- Compound gear, second on the power path of a micro servo: driven at 31:7, it drives the next wheel at 40:9.
- Datum: its lower thrust face z = 0, on the axis of a fixed 1.2 mm steel pin.
- Driver: brass, 7 teeth, module 0.3, 20 degrees, shift +0.5, tip 2.91 mm, 5.7 mm away, z = -0.3 to 1.7.
- Driven wheel: acetal, 40 teeth, module 0.25, 25 degrees, shift -0.93, tip 10.06 mm, 6.0 mm away on the other side, z = 0.95 to 1.95.
- It rests on a 2.6 mm boss. Another gear on the same pin rests on it at z = 2.2.
- 3,840 rpm; 4.2 mN m at stall, both ways.
- Greased, in air from dry to very damp.
- Quantity: 500,000 a year.

At 3,840 rpm against an acetal wheel, wear settles the material. The pinion carries 4.2 / 1.1 = 3.8 N at stall, about 50 MPa at its roots, which soaked nylon has still to prove. Nylon against acetal wears less than acetal against itself, so this gear is moulded in PA6.

The price is swelling, up to 2% when soaked. Both sets of teeth are therefore moulded small: the wheel with a shift of -0.85 and a 9.5 mm tip, the pinion with a 2.87 tip. The wheel then grows to about 9.7.

The wheel is 0.7 mm thick and the pinion carries on to z = 2.2, which covers the driven wheel's whole face. A 1.24 bore gives 0.04 of play on the pin and leaves 0.3 mm under the pinion's roots.

Three gates round the bore fill the thin disc evenly. They break off in wells 0.3 deep, outside the 2.6 mm boss, so no stub touches it.

The model, in CadQuery:

```python
"""First gear."""

import math
import cadquery as cq

HIGH_SEAM = 15.5
LEAD_IN = 0.15
STAGES = [
    (0.3, 7, 31, 0.7, 20, 5.7),
    (0.25, 9, 40, 1.0, 25, 6),
    (0.35, 8, 26, 2.0, 25, 6),
    (0.4, 7, 22, 4.4, 20, 6),
]
TOOTH_FORMS = [
    ((0.5, 2.91, 1.64), (-0.85, 9.5, 8.22)),  # the first gear's wheel and pinion are moulded small: the nylon swells into both meshes
    ((0.35, 2.87, 1.83), (-0.93, 10.06, 9.02)),
    ((0.55, 3.77, 2.32), (-0.4, 9.6, 8.15)),
    ((0.45, 3.87, 2.2), (0.11, 9.7, 8.04)),
]
THINNING = 0.025  # of each tooth, in modules; the axles' play adds the rest of the backlash
DECK_GAP, WHEEL_GAP = 0.2, 0.25  # under the first wheel, and between two wheels
WHEEL_Z = [HIGH_SEAM + DECK_GAP + sum(stage[3] + WHEEL_GAP for stage in STAGES[:k]) for k in range(4)]  # undersides of the four wheels
THRUST_GAP = 0.05
PINION_TOP = [WHEEL_Z[2], WHEEL_Z[3] - THRUST_GAP, 24.7]  # of the three compound gears
PIN_D, POT_SHAFT_D, RUNNING_PLAY = 1.2, 1.4, 0.04  # the two axles, and the play of a moulded bore on them
GEAR_BORES = [d + RUNNING_PLAY for d in (PIN_D, POT_SHAFT_D, PIN_D)]
GATE_R, GATE_D, WELL_D, WELL_DEEP, STUB_H = 2.25, 0.5, 1.3, 0.3, 0.1  # each gear's three pin gates tear off in wells, below its face


def polar(radius, degrees):
    return radius * math.cos(math.radians(degrees)), radius * math.sin(math.radians(degrees))


def gear_outline(stage, pinion, z=0):
    """The pinion or the wheel of that stage: involute teeth with full round roots; one tooth lies on +x."""
    module, teeth = STAGES[stage][0], STAGES[stage][1 if pinion else 2]
    shift, tip_d, root_d = TOOTH_FORMS[stage][0 if pinion else 1]
    angle, pitch = math.radians(STAGES[stage][4]), 360 / teeth
    base, tip, root = module * teeth / 2 * math.cos(angle), tip_d / 2, root_d / 2

    def roll(radius):
        return math.acos(base / max(radius, base))

    def half_tooth(radius):
        at_pitch = (math.pi / 2 + 2 * shift * math.tan(angle) - THINNING) / teeth
        return math.degrees(at_pitch + math.tan(angle) - angle - math.tan(roll(radius)) + roll(radius))

    def floor(radius):
        """How deep an arc reaches that touches both flanks of a gap at that radius."""
        half_gap = math.radians(pitch / 2 - half_tooth(radius))
        return radius * (math.cos(roll(radius)) - math.sin(half_gap)) / math.cos(roll(radius) + half_gap)

    foot = min((root + module * k / 200 for k in range(200)), key=lambda radius: abs(floor(radius) - root))
    radii = [foot + (tip - foot) * k / 6 for k in range(7)]
    outline = cq.Workplane("XY", origin=(0, 0, z)).moveTo(*polar(foot, -half_tooth(foot)))
    for middle in (k * pitch for k in range(teeth)):
        rising = [polar(r, middle - half_tooth(r)) for r in radii]
        falling = [polar(r, middle + half_tooth(r)) for r in reversed(radii)]
        outline = (
            outline.spline(rising[1:], includeCurrent=True)
            .threePointArc(polar(tip, middle), falling[0])
            .spline(falling[1:], includeCurrent=True)
            .threePointArc(polar(root, middle + pitch / 2), polar(foot, middle + pitch - half_tooth(foot)))
        )
    return outline.close()


def gate_wells():
    """The room of the three wells in a gear's underside, each round the stub of a pin gate"""
    well = (
        cq.Workplane("XZ")
        .polyline([
            (0, 0),
            (WELL_D / 2, 0),
            (WELL_D / 2 - WELL_DEEP / 2, WELL_DEEP),
            (GATE_D / 2 + STUB_H / 4, WELL_DEEP),
            (GATE_D / 2, WELL_DEEP - STUB_H),
            (0, WELL_DEEP - STUB_H),
        ])
        .close()
        .revolve(360, (0, 0, 0), (0, 1, 0))
        .val()
    )
    return cq.Workplane("XY").polarArray(GATE_R, 0, 360, 3).eachpoint(lambda loc: well.moved(loc))


stage = 0

width, height = STAGES[stage][3], PINION_TOP[stage] - WHEEL_Z[stage]
bore = cq.Workplane("XY").circle(GEAR_BORES[stage] / 2).extrude(height)
bore_rim = cq.selectors.BoxSelector((-1, -1, -0.1), (1, 1, 0.1), boundingbox=True)

result = (
    gear_outline(stage, False)
    .extrude(width)
    .union(gear_outline(stage + 1, True, width).extrude(height - width))
    .cut(bore)
    .edges(bore_rim)
    .chamfer(LEAD_IN)
    .cut(gate_wells())
)
```
